Behind each side grille of a robot's tower stands a flat plate, one with a loudspeaker, one with a fan. Air and rain must not slip past the plate's edge into the tower.

- The grille belongs to a cover that is lowered over the plates. Its frame has an opening 115 mm square and is 142 mm wide and 131 mm high outside.
- With the cover down, frame and plate face each other 6 mm apart. The plate reaches 8 mm beyond the opening all round.
- A sloped lead-in under the frame runs over the seal as the cover comes down, so the seal must stay put.
- Posts and cover may vary by some tenths of a millimetre.
- Outdoor air, damp, for years. 60 pieces a year.

A soft square frame bonded to the plate answers this. It is 8 mm thick when free and is squeezed to 6 mm, a quarter of its thickness. A few tenths of error between cover and posts then change the squeeze only a little.

The opening is 115 mm square, like the grille's, so the seal doesn't narrow the air's way. The band is 8 mm wide and ends with the plate at 131 mm; the full width is bonded, which resists the drag of the descending frame.

The cover's lead-in serves only the frame's lower edge. Once that has passed, the seal's upper strip springs back to 8 mm inside the opening, and in the last 8 mm of travel a square upper edge of the opening would catch it 2 mm deep. A square lower edge would do the same when the cover is lifted off. The cover's designer is therefore asked for a chamfer of 3 mm at 45 degrees on both edges, on the side toward the plate, at each grille. It reaches 1 mm past the free foam, which covers the tenths by which posts and cover vary. This leaves 5 mm of the upper and lower strips fully squeezed, and lets the cover slide down by hand.

Closed-cell foam keeps water out of its own body, where open foam would soak it up. The frame is cut from sheet by laser, so it needs no knife tool.

CAD program (CadQuery, mm):

```python
"""Grille gasket. Between a speaker plate and the grille's frame, so that no air or rain passes beside the plate."""

import cadquery as cq

POST_X = (-120, 72)
POST_MID = sum(POST_X) / 2
GRILLE = 115
GRILLE_X = -13
GRILLE_GASKET = (8, 8)

width, t = GRILLE_GASKET

# The origin is midway between the tower's posts; the opening's middle lies 11 mm from it along X.
result = (
    cq.Workplane("XY", origin=(GRILLE_X - POST_MID, 0, 0))
    .rect(GRILLE + 2 * width, GRILLE + 2 * width)
    .rect(GRILLE, GRILLE)
    .extrude(t)
)
```
